This shaft links a stepper motor under a vacuum chamber to a shutter inside.

Heights are from the base plate's top.

- Two bearings of 8 mm bore lie at -38 to -33 mm and at 3 to 8 mm. Two 8 x 1.5 mm O-rings rub on the shaft at -28 and -22 mm. It is put in from above.
- The coupling has an 8 mm bore from -38 down to -49.5 mm, with an M4 set screw at -44 mm. Its nose bears on the lower bearing.
- The shutter's hub has an 8 mm bore, 9 mm long. It is set by hand at any angle, with its underside from 25 to 74 mm up.
- The motor gives 0.42 N m at most.
- Air pushes the shaft up with 0.101 x 50 = 5 N. When vented, it must not drop.
- A sample holder passes 114 mm up.
- 1e-5 mbar above the O-rings, air below.
- 60 a year.

Two O-rings rub on this shaft, so its surface matters most. It is 304 bar, cut to 143 mm, ground to 7.96 mm and polished. That size slides in the 8 mm bores of bearings, coupling and hub.

It runs from -49 mm, just off the coupling's floor, to 94 mm. The hub at its highest ends at 83 mm, and the sample holder still passes 20 mm above the shaft.

A groove, 7 mm across and 0.95 mm wide, takes a clip on top of the upper bearing. The clip stops the shaft from dropping, and the coupling stops it from rising. As the shaft goes in from above, the groove never passes the O-rings. At the groove 0.42 N m makes 16 x 420 / (π x 7³) = 6 MPa.

The lowest 9 mm have a flat, about 0.5 mm deep, for the set screw. A burr raised there stays below the round surface and can't score the O-rings when the shaft is drawn out. The upper part stays round, so the hub can be set at any angle. Both ends have 0.5 mm chamfers.

CAD program (build123d, mm):

```python
"""Shutter shaft. Its lower end lies on z = 0, which is 49 mm under the base plate's top."""

from build123d import *

def corners(width, height, centre=(0, 0)):
    return [(centre[0] + i * width / 2, centre[1] + j * height / 2) for i, j in ((-1, -1), (1, -1), (1, 1), (-1, 1))]


CASE_TOP = 290
PLATE_RIM = 12
PLATE_T = 20
PLATE_TOP = CASE_TOP + PLATE_RIM
PLATE_UNDER = PLATE_TOP - PLATE_T
POST_D = 8
HOUSING_H = 8
POST_FIT = 0.04  # posts and rods are ground to slide in reamed holes
POST_R = (POST_D - POST_FIT) / 2
HOUSING_THREAD = 24
SHAFT_FLAT = (9, 0.5)
HOUSING_NUT = (HOUSING_THREAD, 27, 5)
MOUNT_L = 49
STEPPER_Z = PLATE_UNDER - HOUSING_NUT[2] - MOUNT_L
SHAFT_Z = STEPPER_Z + 25
SHUTTER_TOP = 396
UP = (0, 0, 1)
STANDING = (Align.CENTER, Align.CENTER, Align.MIN)


def outline(points, plane=Plane.XY):
    """A polygon on a plane; a third number rounds that corner."""
    plain = [p[:2] for p in points]
    clockwise = sum(a[0] * b[1] - a[1] * b[0] for a, b in zip(plain, plain[1:] + plain[:1])) < 0
    with BuildSketch(plane) as sketch:
        Polygon(*(plain[::-1] if clockwise else plain), align=None)
        for u, v, radius in (p for p in points if len(p) == 3 and p[2]):
            fillet(sketch.vertices().sort_by_distance((u, v, 0))[0], radius)
    return sketch.sketch


def rounded(points, radius):
    return [(*p, radius) for p in points]


def turned(*profile, mode=Mode.ADD):
    """Revolves a profile of (diameter, z) about z."""
    revolve(outline([(d / 2, *rest) for d, *rest in profile], Plane.XZ), Axis.Z, mode=mode)


def rod(d, length, at=(0, 0, 0), along=UP, mode=Mode.ADD):
    with Locations(Plane(at, z_dir=along)):
        Cylinder(d / 2, length, align=STANDING, mode=mode)


def block(width, depth, z0, z1, at=(0, 0), radius=0, mode=Mode.ADD):
    extrude(outline(rounded(corners(width, depth, at), radius), Plane.XY.offset(z0)), z1 - z0, mode=mode)


def plain_post(length):
    with BuildPart() as post:
        rod(2 * POST_R, length)
        chamfer(post.edges().filter_by(GeomType.CIRCLE), 0.5)
    return post.part


top = SHUTTER_TOP
housing_height = HOUSING_H

with BuildPart() as shaft:
    add(plain_post(top - SHAFT_Z))
    clip = PLATE_TOP + housing_height - SHAFT_Z
    turned((7, clip), (POST_D, clip), (POST_D, clip + 0.95), (7, clip + 0.95), mode=Mode.SUBTRACT)  # DIN 6799 groove
    block(2, POST_D, 0, SHAFT_FLAT[0], (SHAFT_FLAT[1] - POST_D / 2 - 1, 0), mode=Mode.SUBTRACT)  # flat for the coupling's set screw

result = shaft.part
```
